Two skateboard wheels run on this piece, one at each end.

- Its middle 149 mm lies in an aluminium beam that is poured round it and then held at 540 °C for 8 hours. It must not turn or slide there.
- From the beam, each end takes a 0.8 mm washer, 24 mm of 608 bearings with their spacer (8 mm bore), another washer and a 5/16-24 nut, 6.3 mm high.
- The deck above is 216 mm wide; on a level board nothing may stand past it.
- Worst load: 1,000 N on one wheel, 12.8 mm out from the beam, with 500 N sideways at 27 mm radius.
- Bearings are changed by hand, outdoors.
- Quantity: 50,000 a year.

The bearings fix the diameter, so only the steel can answer the load. At the beam's end the moment is 12.8 + 13.5 = 26 Nm, which gives about 535 MPa in a 7.94 mm bar. I choose 42CrMo4, hardened; the beam's heat treatment then tempers it.

It starts as 8.1 mm wire. Only the last 35 mm at each end is reduced and ground to 7.94 mm, for a hand fit in the bearings. Each tip has 10 mm for a rolled thread, with a smooth 7.25 mm run-out behind it.

Four grooves, 4 mm wide and 0.4 mm deep, lock it along the beam. Their shoulders total 39 mm², so 500 N is only 13 MPa on the aluminium. A knurl over the middle 50 mm stops it turning.

At 216 mm long, it leaves 1.6 mm of thread past each nut.

The model, in OpenSCAD:

```openscad
// Axle.

$fn = 96;

AXLE_L = 216;  // journals for 608 bearings, ends 5/16-24 UNF
AXLE_D = 7.94;
AXLE_WIRE = 8.1;  // only the journals are ground
JOURNAL_L = 35;
AXLE_THREAD_L = 10;
TIP_CHAMFER = 0.7;
RUNOUT_D = 7.25;  // between journal and rolled thread
RUNOUT_L = 1;
RUNOUT_CONE = 0.8;
KEY_X = [-55, -35, 35, 55];
KEY_W = 4;
KEY_D = 7.3;  // across the grooves' floor; the knurl over the middle 50 mm is drawn plain

end = AXLE_L / 2;
r = AXLE_D / 2;
thread = end - AXLE_THREAD_L;
journal = end - JOURNAL_L;
half = [
    [AXLE_WIRE / 2, journal],
    [r, journal],
    [r, thread - RUNOUT_L - RUNOUT_CONE],
    [RUNOUT_D / 2, thread - RUNOUT_L],
    [RUNOUT_D / 2, thread],
    [r, thread],
    [r, end - TIP_CHAMFER],
    [r - TIP_CHAMFER, end],
    [0, end],
];
profile = concat(half, [for (i = [len(half) - 1 : -1 : 0]) [half[i][0], -half[i][1]]]);

module grooves() {
    for (x = KEY_X)
        translate([KEY_D / 2, x - KEY_W / 2])
            square([r, KEY_W]);
}

module axle() {
    rotate_extrude()
        difference() {
            polygon(profile);
            grooves();
        }
}

axle();
```
